The left side of a table-clearing robot is a flat aluminium sheet with weight-saving windows. This skin covers it and gives the side its shape. Datum: the floor under the robot's centre, x forward.

- Sheet: flat from x = −130 to 130, z = 16 to 1,135.
- Windows to be covered: x = −76 to 36 at z = 460 to 1,090, and x = −104 to 104 at z = 196 to 340.
- Ahead of x = 58 and from z = 440 to 1,094 the side is open for the arms; below that the opening's edge slopes forward to x = 105 at z = 385.
- A fender, 164 mm wide, sits on the outside at x = −30, z = 26 to 188, and needs a flat land. Its lamp lead comes through the sheet at x = −30, z = 160, in a 14 mm way.
- Stay within 25 mm of the sheet.
- Knocks from chairs, daily wiping; 500 a year.

The skin is 1,112 mm long but at most 17 mm deep, with a waist and a bevel that bent sheet can't follow. It is injection moulded in ABS, 2.5 mm thick and open at the back; at that length the mould needs several gates.

In outline it fills the flat of the sheet: 260 mm wide at the base, then drawn back to x = 56 above z = 438, just behind the arms' opening. So both windows are covered; only the plain strip of sheet over that opening, ahead of x = 56, stays bare.

It stands 14 mm out at the hip, which is level up to about z = 300 and so gives the fender its land. The skin's outer edge is rounded to 2.5 mm, and to 1 mm inside, so the land starts at z = 25.9, just below the fender's lower rim at z = 26. With an 8 mm rounding it would start at z = 29.5, and that rim would hang up to 0.8 mm clear. The edge runs smoothly round the corners, so it has one radius all the way. The skin draws in to about 6 mm at the waist and swells to 17 mm at the shoulder. All flanks lean in by more than 20°, most of all toward the arms, so it leaves the mould freely. The outer edge is nowhere sharper than 114°, so 2.5 mm is round enough against knocks. It is bonded to the sheet by its rim, with a 14 mm hole for the lamp's lead.

The model, in build123d:

```python
"""Flank left, lying on its back: x runs rearward from the robot's centre, y up from the floor and z outward from the sheet."""

import functools
import math
from build123d import *

PLAN = Plane.XY
FRONT = Plane.YZ
CUT, KEEP = Mode.SUBTRACT, Mode.INTERSECT
WALL, THIN_WALL = 2.5, 2  # formed and moulded covers, and those of the arms
DRAFT = 1
CLEAR = {3: 3.4, 4: 4.5, 5: 5.5, 6: 6.6, 10: 10.5}
CABLE_WAY = 14
FENDER_WAY_Z = 160
FENDER_X = -30
FLANK = [(-130, 18, 24), (130, 18, 24), (130, 350, 40), (56, 438, 60), (56, 1130, 30), (-130, 1130, 30)]  # from the side: the foot of its bevel
FLANK_CREST = [(-116, 27, 16), (96, 27, 16), (96, 335, 30), (14, 428, 70), (14, 1105, 16), (-116, 1105, 16)]
FLANK_H = 20
FLANK_HIP = 14
FLANK_SWELL = [(0, FLANK_HIP, 0), (300, FLANK_HIP, 500), (430, 5, 900), (900, 17, 3000), (1200, 17, 0)]  # height, how far it stands out, blend: hip, waist and shoulder


def outline(points, r=0, plane=PLAN):
    """A polygon with corners of radius r, or of the radius that a point gives as its third number."""
    with BuildSketch(plane) as sketch:
        with BuildLine():
            Polyline(*[p[:2] for p in points], close=True)
        make_face()
        for x, y, radius in [(*p, r)[:3] for p in points]:
            if radius:
                fillet(sketch.vertices().sort_by_distance((x, y, 0))[0], radius)
    return sketch.sketch


def prism(points, z0, z1, r=0, plane=PLAN, mode=Mode.ADD):
    """Extrudes a polygon from z0 to z1 above the plane."""
    return extrude(outline(points, r, plane.offset(z0)), z1 - z0, dir=plane.z_dir, mode=mode)


def boss(d, z0, z1, at=((0, 0),), plane=PLAN, mode=Mode.ADD):
    """Cylinders from z0 to z1 above the plane."""
    with Locations(*[plane.location * Pos(x, y, (z0 + z1) / 2) for x, y in at]):
        return Cylinder(d / 2, abs(z1 - z0), mode=mode)


def holes(d, z0, z1, at=((0, 0),), plane=PLAN):
    boss(d, z0, z1, at, plane, CUT)


def pegs(d, z0, z1, at=((0, 0),), plane=PLAN, mode=Mode.ADD, taper=DRAFT):
    """Moulded posts or wells of diameter d at z0, which widen toward z1 by the draft."""
    radii = d / 2, d / 2 + abs(z1 - z0) * math.tan(math.radians(taper))
    with Locations(*[plane.location * Pos(x, y, (z0 + z1) / 2) for x, y in at]):
        Cone(*radii[::1 if z1 > z0 else -1], abs(z1 - z0), mode=mode)


def shell_of(body, room, wells=(), floor=0, wall=WALL, m=3, plane=PLAN):
    """A moulded cover: the body less its room, with screw wells whose floors lie at that height above the plane."""
    with BuildPart() as inside:
        add(room)
        if wells:
            pegs(2 * m + 0.5 + 2 * THIN_WALL, floor, floor + 100, wells, plane, CUT)
    with BuildPart() as p:
        add(body)
        add(inside.part, mode=CUT)
        if wells:
            pegs(2 * m + 0.5, floor + wall, floor + 100, wells, plane, CUT)
            holes(CLEAR[m], floor, floor + wall, wells, plane)
    return p.part


@functools.cache
def flank_body(s, inset):
    """The sculpted skin of the left or right side, lying on its back: bevelled toward the bay, and drawn in at the waist."""
    with BuildPart() as p:
        for rim, z in ((FLANK, 0), (FLANK_CREST, FLANK_H)):
            with BuildSketch(PLAN.offset(z - 0.85 * inset)):
                add(outline([(-s * x, y, r) for x, y, r in rim]))
                if inset:
                    offset(amount=-0.7 * inset)
        loft()
        prism([(0, -WALL), *[(y, z - inset, r) for y, z, r in FLANK_SWELL], (FLANK_SWELL[-1][0], -WALL)], -200, 200, plane=FRONT, mode=KEEP)
        fillet([e for e in p.edges(Select.NEW) if e.bounding_box().min.Z > 1], max(2.5 - inset, 1))  # any larger, and the fender's lower rim would hang clear
    return p.part


s = 1

with BuildPart() as p:
    add(shell_of(flank_body(s, 0), flank_body(s, WALL)))
    holes(CABLE_WAY, 0, FLANK_H, [(-s * FENDER_X, FENDER_WAY_Z)])  # the lamp's lead

result = p.part
```
